This part covers a floor robot's left drive wheel and carries its arm; 60,000 a year. With x aft and y outward from the robot's middle, z from the floor: the wheel, 68 mm across, spans y = 110 to 125 about x = 0, z = 34. The arm drops 21 degrees on a 4 mm pin at x = -69, z = 23; its barrel fills y = 108 to 129.5, its gear case with its screw heads reaches 145.3, and a 24.4 mm motor points inward at x = -48, z = 43. Its spring pulls 11.4 N from x = -71, y = 133, z = 63.5 and needs 89.7 mm between hooks; the tyre pushes up with 13 N. The chassis offers a seat at z = 14.6, 2.2 mm screws from below at x, y = (-74, 135.3), (-18, 101.4), (28, 101.4) and (28, 151.6), 2.5 mm pegs at x, y = (-8, 101.4) and (19, 151.6), and a curved wall of 159 mm radius; the top cover is at z = 75. A switch must sense the drop.

Pin, spring and stop all load this part, so I mould it as one stiff ABS box with 2 mm walls, open below, where the core draws out.

The roof lies at z = 60 and arches up over the wheel, 2 mm clear of the tyre. The pin turns in two walls, whose holes side pins form. A rib under the roof is the arm's upper stop and takes 13 - 11.4 × 40.5/69 = 6.3 N.

The spring's post stands on the roof at x = 13.2, with a 1.3 mm nib over the hook. The core reaches up through the roof to form the nib, so no slide is needed. A slot lets the arm's own hook through, and its end catches the arm a degree past full drop, so the loose module holds together.

The inner wall is open for the motor, and the outer front corner is cut off to clear the curved wall. Screw ears, peg holes and a switch seat complete it.

The part in FreeCAD (millimetres):

```python
"""Left wheel housing. It is built as the right one, with y outward, and mirrored at the end, so the finished part lies at negative y."""

import math
import FreeCAD as App
import Part
from FreeCAD import Vector

WALL, DRAFT, TALL_DRAFT = 2, 1, 0.6
COVE = 1
SHUT_DRAFT = 3  # of edges along which a mould's halves shut on each other
SIDES = (-1, 1)  # left, right
HEIGHT = 82
SEAT = 14.6
SMALL_PILOT = 1.75
SMALL_BOSS = 4.8
WHEEL_R = 34
CASE_Y = 126.5
PIVOT = (-69, -11)
PIVOT_D = 4
BARREL = 19.2
ARM_HOOK = (-71.3, 29.5)
ARM_PAD = 21.8
HOUSING_X, HOUSING_Y, HOUSING_ROOF, MOTOR_WAY = (-79, 39.5), (104.5, 148.5), 58, (-62.2, -25)
HOUSING_SCREWS, HOUSING_PEGS, PEG_D = [(-74, 135.3), (-18, 101.4), (28, 101.4), (28, 151.6)], [(-8, 101.4), (19, 151.6)], 2.5
SPRING_Y, SPRING_ANCHOR_X, SPRING_POST, NIB = 133, 13.2, (3.5, 2.6), 1.3
DROP_SWITCH_AT = (-47.75, 123)
DROP_SWITCH_HOLES = 3.25
Y_AXIS, Z_AXIS = Vector(0, 1, 0), Vector(0, 0, 1)


def lean(height, angle=TALL_DRAFT):
    return height * math.tan(math.radians(angle))


def pad(w, h, at=(0, 0)):
    """The limits x0, x1, y0, y1 of a rectangle round a point."""
    return at[0] - w / 2, at[0] + w / 2, at[1] - h / 2, at[1] + h / 2


def wedge(x0, x1, y0, y1, z0, z1, dx, dy):
    """A block whose sides come in by dx and dy from z0 up to z1."""
    block = Part.makeWedge(x0, z0, -y1, dy - y1, x0 + dx, x1, z1, -y0, -y0 - dy, x1 - dx)
    return block.rotated(Vector(0, 0, 0), Vector(1, 0, 0), 90)


def extruded(x0, x1, y0, y1, z0, z1, draft=DRAFT):
    """A block from z0 up to z1 that narrows toward z1; with a negative draft it widens."""
    run = lean(z1 - z0, draft)
    return wedge(x0, x1, y0, y1, z0, z1, run, run)


def rounded(x0, x1, y0, y1, r, z0, z1, draft):
    """A block that narrows toward z1, with conical corners of radius r at z0."""
    run = lean(z1 - z0, draft)
    along = wedge(x0 + r, x1 - r, y0, y1, z0, z1, 0, run)
    across = wedge(x0, x1, y0 + r, y1 - r, z0, z1, run, 0)
    centres = [(x1 - r, y1 - r), (x0 + r, y1 - r), (x0 + r, y0 + r), (x1 - r, y0 + r)]
    corners = []
    for k, (x, y) in enumerate(centres):
        centre = Vector(x, y, z0)
        corners.append(Part.makeCone(r, r - run, z1 - z0, centre, Z_AXIS, 90).rotated(centre, Z_AXIS, 90 * k))
    return along.multiFuse([across] + corners).removeSplitter()


def disc(r, at, z0, z1, draft=DRAFT):
    """A round post or hole from z0 to z1 that narrows toward z1."""
    height = abs(z1 - z0)
    base, way = Vector(at[0], at[1], z0), Vector(0, 0, z1 - z0)
    if draft:
        return Part.makeCone(r, r - lean(height, draft), height, base, way)
    return Part.makeCylinder(r, height, base, way)


PIVOT_X = PIVOT[0]
PIVOT_Z = WHEEL_R + PIVOT[1]
ANCHOR_Z = WHEEL_R + ARM_HOOK[1] + 1


def nib_at(post, way):
    """The middle of the overhang of a spring's post, ahead of it (way -1) or aft of it (1)."""
    return post[0] + way * (SPRING_POST[0] + NIB) / 2, post[1]


def under_nib(post, way, nib_z, foot):
    """The tapered steel that forms a nib's underside."""
    run = lean(nib_z - foot, SHUT_DRAFT)
    return extruded(*pad(NIB + 2 * run, SPRING_POST[1] + 2 * run, nib_at(post, way)), foot, nib_z, SHUT_DRAFT)


def housing_form(inset=0):
    """The right wheel housing as a solid; with an inset, the room in it."""
    (x0, x1), (y0, y1) = HOUSING_X, HOUSING_Y
    foot = SEAT - (1 if inset else 0)
    arch = Part.makeCylinder(WHEEL_R + 4 - inset, 40, Vector(0, 90, WHEEL_R), Y_AXIS)
    vault = extruded(-40, 40, 90, CASE_Y + 2.6 - inset, HOUSING_ROOF - 2, HEIGHT).common(arch)
    form = rounded(x0 + inset, x1 - inset, y0 + inset, y1 - inset, 4 - inset, foot, HEIGHT, TALL_DRAFT)
    above = extruded(*pad(400, 400), HOUSING_ROOF + WALL - inset, HEIGHT + 1, 0).cut(vault)
    return form.cut(above).removeSplitter()


def housing_corner():
    """The outer front corner, which is cut away to clear the chassis' wall."""
    roof = HOUSING_ROOF + WALL
    bearing = math.degrees(math.atan2(152 - CASE_Y, -48.5 + 71.1))
    slant = extruded(-40, 60, 0, 60, SEAT, roof, -SHUT_DRAFT)
    slant = slant.rotated(Vector(0, 0, 0), Z_AXIS, bearing).translated(Vector(-71.1, CASE_Y, 0))
    return extruded(-90, 0, CASE_Y + 6, 152, SEAT, roof, -TALL_DRAFT).common(slant)


def leaning(x0, x1, top, y0, y1, aft=-1):
    """A block from the seat up, whose ends lean for a shut-off."""
    run = lean(top - SEAT, SHUT_DRAFT)
    points = [(x0, SEAT), (x1, SEAT), (x1 + aft * run, top), (x0 + run, top), (x0, SEAT)]
    return Part.Face(Part.makePolygon([Vector(x, y0, z) for x, z in points])).extrude(Vector(0, y1 - y0, 0))


def motor_way():
    return leaning(*MOTOR_WAY, MOTOR_WAY_TOP, 100, 109)


MOTOR_WAY_TOP = HOUSING_ROOF - 1.5
SLOT_END = -53.3  # it catches the arm a degree past its drop, so that the loose module keeps its spring
ARM_SLOT = [(-75.5, CASE_Y - 0.7), (SLOT_END, CASE_Y - 0.7), (SLOT_END, SPRING_Y - 3.4), (SPRING_ANCHOR_X - 3.7, SPRING_Y - 3.4), (SPRING_ANCHOR_X - 3.7, SPRING_Y + 3.6), (-75.5, SPRING_Y + 3.6)]
PIN_WALLS = (HOUSING_Y[0] + 1.2, CASE_Y + 3.8)  # where the pivot pin is held
ANCHOR = (SPRING_ANCHOR_X, SPRING_Y)
SWITCH_SCREW, SWITCH_PEG = [(DROP_SWITCH_AT[0], DROP_SWITCH_AT[1] + s * DROP_SWITCH_HOLES) for s in SIDES]


def pivot_ways():
    """The holes in which the pivot pin turns, through the inner and the outer wall."""
    spans = (70, CASE_Y - BARREL + 1), (PIN_WALLS[1] - 0.5, 180)
    return [Part.makeCylinder(PIVOT_D / 2 + 0.08, y1 - y0, Vector(PIVOT_X, y0, PIVOT_Z), Y_AXIS) for y0, y1 in spans]


def is_room_corner(edge):
    """Whether an edge is a sharp hollow in the room under the roof."""
    c = edge.CenterOfMass
    if abs(c.z - HOUSING_ROOF) < 0.01:
        return not (abs(c.x) < 27 and c.y < CASE_Y + 1.5)  # all but the vault's mouth
    if HOUSING_ROOF + 7 < c.z < HOUSING_ROOF + 9:  # the ends of the vault
        return True
    return c.x < -70 and abs(c.y - PIN_WALLS[1] - 2) < 3 and 30 < c.z < 40  # the pivot wall's root


def is_vault_foot(edge):
    c = edge.CenterOfMass
    return abs(c.z - HOUSING_ROOF - WALL) < 0.01 and abs(c.x) < 28 and HOUSING_Y[0] + 1 < c.y < CASE_Y + 3.5


def make_right_wheel_housing():
    roof = HOUSING_ROOF + WALL
    pivot_wall = extruded(HOUSING_X[0] + 1.4, 0, PIN_WALLS[1], PIN_WALLS[1] + 4, SEAT, HOUSING_ROOF + 0.3, -TALL_DRAFT)
    pivot_wall = pivot_wall.common(leaning(-90, PIVOT_X + 4.2, roof, 100, 150, 1.2))

    housing = housing_form().cut(housing_form(WALL)).fuse(pivot_wall).removeSplitter()
    housing = housing.makeFillet(COVE, [e for e in housing.Edges if is_room_corner(e)])
    housing = housing.makeFillet(0.4, [e for e in housing.Edges if is_vault_foot(e)])  # the vault's foot, beside the arm's slot

    upper_stop = extruded(*pad(7, 1.4, (0, CASE_Y + 13)), WHEEL_R + ARM_PAD - lean(12.3), HOUSING_ROOF, -DRAFT)
    housing = housing.fuse(upper_stop).removeSplitter()
    outline = Part.makePolygon([Vector(x, y, HOUSING_ROOF - COVE) for x, y in ARM_SLOT + ARM_SLOT[:1]])
    arm_slot = Part.Face(outline).extrude(Vector(0, 0, WALL + COVE))
    housing = housing.cut(arm_slot.cut(pivot_wall))
    housing = housing.cut(housing_corner())
    end_stop = extruded(HOUSING_X[0] + 2.2, PIVOT_X + 4.6, PIN_WALLS[0] + 0.7, CASE_Y - BARREL + 0.3, SEAT, HOUSING_ROOF + 0.3, -TALL_DRAFT)  # takes up the arm's end play
    housing = housing.fuse(end_stop).removeSplitter()
    housing = housing.cut(motor_way())
    for way in pivot_ways():
        housing = housing.cut(way)

    ears = []
    for points, top in ((HOUSING_SCREWS, SEAT + 7), (HOUSING_PEGS, SEAT + 2.5)):
        for x, y in points:
            root = y + math.copysign(3.5, CASE_Y - y)
            ears.append(disc(SMALL_BOSS / 2 + 0.2, (x, y), SEAT, top))
            ears.append(extruded(x - 1, x + 1, min(y, root), max(y, root), SEAT, top))
    housing = housing.multiFuse(ears).removeSplitter()
    for at in HOUSING_SCREWS:
        housing = housing.cut(disc(SMALL_PILOT / 2, at, SEAT, SEAT + 7, TALL_DRAFT))
    for at in HOUSING_PEGS:
        housing = housing.cut(disc(PEG_D / 2 + 0.1, at, SEAT, SEAT + 2.5, 0))

    spring_post = [
        extruded(*pad(SPRING_POST[0], 6, ANCHOR), roof, ANCHOR_Z - 2, 0),
        extruded(*pad(*SPRING_POST, ANCHOR), roof, ANCHOR_Z + NIB, 0),
        extruded(*pad(NIB, SPRING_POST[1], nib_at(ANCHOR, 1)), ANCHOR_Z, ANCHOR_Z + NIB, 0),
    ]
    housing = housing.multiFuse(spring_post).removeSplitter()
    housing = housing.cut(under_nib(ANCHOR, 1, ANCHOR_Z, HOUSING_ROOF))

    # a peg and a screw hold the drop switch
    housing = housing.fuse(disc(1, SWITCH_PEG, roof, roof + 3, 0))
    housing = housing.fuse(disc(2.2, SWITCH_SCREW, HOUSING_ROOF, roof - 4.3)).removeSplitter()
    housing = housing.cut(disc(0.8, SWITCH_SCREW, roof - 4.3, roof, 0))
    return housing.removeSplitter()


result = make_right_wheel_housing().mirror(Vector(0, 0, 0), Y_AXIS)
Part.show(result)
```
